The last gear of a robot's wrist drive also has to be one of the two pivots on which the wrist turns. Distances run outward from the forearm's middle: the aluminium wrist body ends at 41 with a 23 mm bore, six M4 threads on a 30 mm circle and a 5 mm pin hole at radius 15.5; a shaft seal for 40 mm lies from 42 to 46, and a 40 x 52 x 7 bearing from 46 to 53. The driving pinion has 22 teeth of module 1, lies 45 mm away and spans 54.75 to 64.75. Beside this gear a loose one, 3 mm thick with a 45 mm bore, is pushed round by six springs, 4 mm thick and 10 mm long at radius 27, with 5.2 N m, and kept by a spiral ring in a groove 43.8 mm across. Peak torque is 30 N m. Teeth can't be ground.

Making gear and pivot one piece saves a joint in the tightest part of the wrist. From the inside out it steps up: a 23 mm spigot for the wrist body, a 40 mm journal for seal and bearing, a 45 mm hub for the loose wheel, and 68 teeth, 6 mm wide, from 58 to 64. The hub's step at 53 rests against the bearing.

With the springs, a tooth sees (30 + 5.2) / 0.034 = 1,035 N, about 400 MPa at the root with a form factor of 0.43. Tempered 42CrMo4 bears that at the root. It is turned, its seats are ground, and the teeth are hobbed on them.

The flanks are too soft, though. With factors of 190 for steel, 2.5 for 20 degree teeth and 0.88 for their overlap, they press on the pinion's with 190 × 2.5 × 0.88 × √(1,035 / (22 × 6) × 90 / 68) = about 1,350 MPa. Tempered 42CrMo4 bears about 770 MPa for good and 1,200 in short peaks, so the teeth would pit. Before it is made, the steel must change to 31CrMoV9, nitrided 0.2 mm deep after hobbing with the ground seats masked: that bears about 1,250 MPa for good and 1,600 in peaks, and needs no grinding of the teeth. The pinion sees the same pressure and needs the same.

Six M4 screws pass through with sunk heads. At 4 kN each they hold 6 × 4,000 × 0.15 × 0.015 = 54 N m by friction, and the 5 mm pin fixes the angle.

Six recesses, 2 mm deep, take half of each spring, and a 3 mm hole takes a pin that holds the pair wound up during fitting.

CAD program (CadQuery, mm):

```python
"""J5 output wheel."""

from math import acos, cos, degrees, radians, sin, tan
import cadquery as cq


def polar(radius, angle):
    return radius * cos(radians(angle)), radius * sin(radians(angle))


FIT = 0.04
SNUG = 0.02
LEAD_IN = 0.5
SPRUNG_PLAY = 0.08
SCREW_CLEAR = 4.5
DOWEL = 5
GEAR_FLOOR = 53
WRIST_BEARING = (40, 52, 7)
# Gears: module, teeth, shift, start, end, play
J5_OUTPUT_TEETH = (1, 68, 0, 58, 64, SPRUNG_PLAY)
SCISSOR_TEETH = (1, 68, 0, 0, 3, SPRUNG_PLAY)
SCISSOR_BORE = 45
SCISSOR_RING = (43.8, 49.8, 0.9)
RING_GROOVE = 1
SCISSOR_SEAT = SCISSOR_BORE - FIT
SPRING_OUTER = 4
SPRING_FITTED = 10
SPRING_RADIUS = 27
OUTPUT_SPRINGS = 6
RECESS_CORNER = 1.2


def spring_seats(level, count, slack):
    """Recesses that stand off each end of the springs by slack."""
    recess = (
        cq.Workplane("XY", origin=(SPRING_RADIUS, (slack[1] - slack[0]) / 2, level))
        .rect(6, SPRING_FITTED + slack[0] + slack[1])
        .extrude(SPRING_OUTER / 2)
        .edges("|Z")
        .fillet(RECESS_CORNER)
        .val()
    )
    return cq.Compound.makeCompound(
        [recess.rotate(cq.Vector(0, 0, 0), cq.Vector(0, 0, 1), 360 * k / count) for k in range(count)]
    )


start, end = J5_OUTPUT_TEETH[3:5]
OUTPUT_RING = start - SCISSOR_TEETH[4]
WRIST_BOSS = 41
TRUNNION_SPIGOT = 23
OUTPUT_SCREW_SEAT = 58
J5_JOURNAL = WRIST_BEARING[0] - SNUG


def toothed(gear):
    """The gaps of a 20 degree involute gear, with a tooth on +x."""
    module, teeth, shift, start, end, play = gear
    pitch, slope = module * teeth / 2, radians(20)
    base, root, tip = pitch * cos(slope), pitch + (shift - 1.25) * module, pitch + (shift + 1.05) * module
    half_tooth = 90 / teeth + degrees((shift * module * tan(slope) - play / 4) / pitch)

    def flank(radius, side):
        roll = acos(base / radius)
        half_gap = 180 / teeth - half_tooth + degrees(tan(roll) - roll - tan(slope) + slope)
        return polar(radius, 180 / teeth + side * half_gap)

    radii = [root + (tip - root) * (k / 6) ** 1.5 for k in range(7)]
    gap = (
        cq.Workplane("XY", origin=(0, 0, start))
        .moveTo(*flank(root, -1))
        .spline([flank(r, -1) for r in radii[1:]], includeCurrent=True)
        .lineTo(*polar(tip + module, 180 / teeth))
        .lineTo(*flank(tip, 1))
        .spline([flank(r, 1) for r in reversed(radii[:-1])], includeCurrent=True)
        .close()
        .extrude(end - start)
        .val()
    )
    return cq.Compound.makeCompound(
        [gap.rotate(cq.Vector(0, 0, 0), cq.Vector(0, 0, 1), 360 * k / teeth) for k in range(teeth)]
    )


spigot, journal, seat, rim = (TRUNNION_SPIGOT - FIT) / 2, J5_JOURNAL / 2, SCISSOR_SEAT / 2, 35

# Turned section, with a chamfer on each proud corner
piece = (
    cq.Workplane("XZ")
    .polyline([
        (0, 38),
        (spigot - LEAD_IN, 38), (spigot, 38 + LEAD_IN),
        (spigot, WRIST_BOSS),
        (journal - LEAD_IN, WRIST_BOSS), (journal, WRIST_BOSS + LEAD_IN),
        (journal, GEAR_FLOOR),
        (seat - LEAD_IN, GEAR_FLOOR), (seat, GEAR_FLOOR + LEAD_IN),
        (seat, start),
        (rim - LEAD_IN, start), (rim, start + LEAD_IN),
        (rim, end - LEAD_IN), (rim - LEAD_IN, end),
        (0, end),
    ])
    .close()
    .revolve(360, (0, 0, 0), (0, 1, 0))
)

# Retaining ring groove
groove = (
    cq.Workplane("XY", origin=(0, 0, OUTPUT_RING - RING_GROOVE))
    .circle(SCISSOR_RING[0] / 2 + 4)
    .circle(SCISSOR_RING[0] / 2)
    .extrude(RING_GROOVE)
)
piece = piece.cut(groove)

# Trunnion screws and setting pin
piece = (
    piece.faces(">Z")
    .workplane(origin=(0, 0, 0))
    .polarArray(15, 0, 360, 6)
    .cboreHole(SCREW_CLEAR, 7.5, end - OUTPUT_SCREW_SEAT)
)
piece = (
    piece.faces(">Z")
    .workplane(origin=(0, 0, 0))
    .pushPoints([polar(SPRING_RADIUS, -30)])
    .hole(3)
)

# Spring seats
piece = piece.cut(spring_seats(start, OUTPUT_SPRINGS, (0.5, 0)))

# Reamed dowel hole, with its pilot drill
drill = DOWEL - 0.2
dowel = (
    cq.Workplane("XZ", origin=(0, 15.5, WRIST_BOSS))
    .polyline([
        (0, 0), (DOWEL / 2, 0), (DOWEL / 2, 6), (drill / 2, 6),
        (drill / 2, 7), (0, 7 + drill / 2 * tan(radians(20))),
    ])
    .close()
    .revolve(360, (0, 0, 0), (0, 1, 0))
)
piece = piece.cut(dowel)

result = piece.cut(toothed(J5_OUTPUT_TEETH))
```
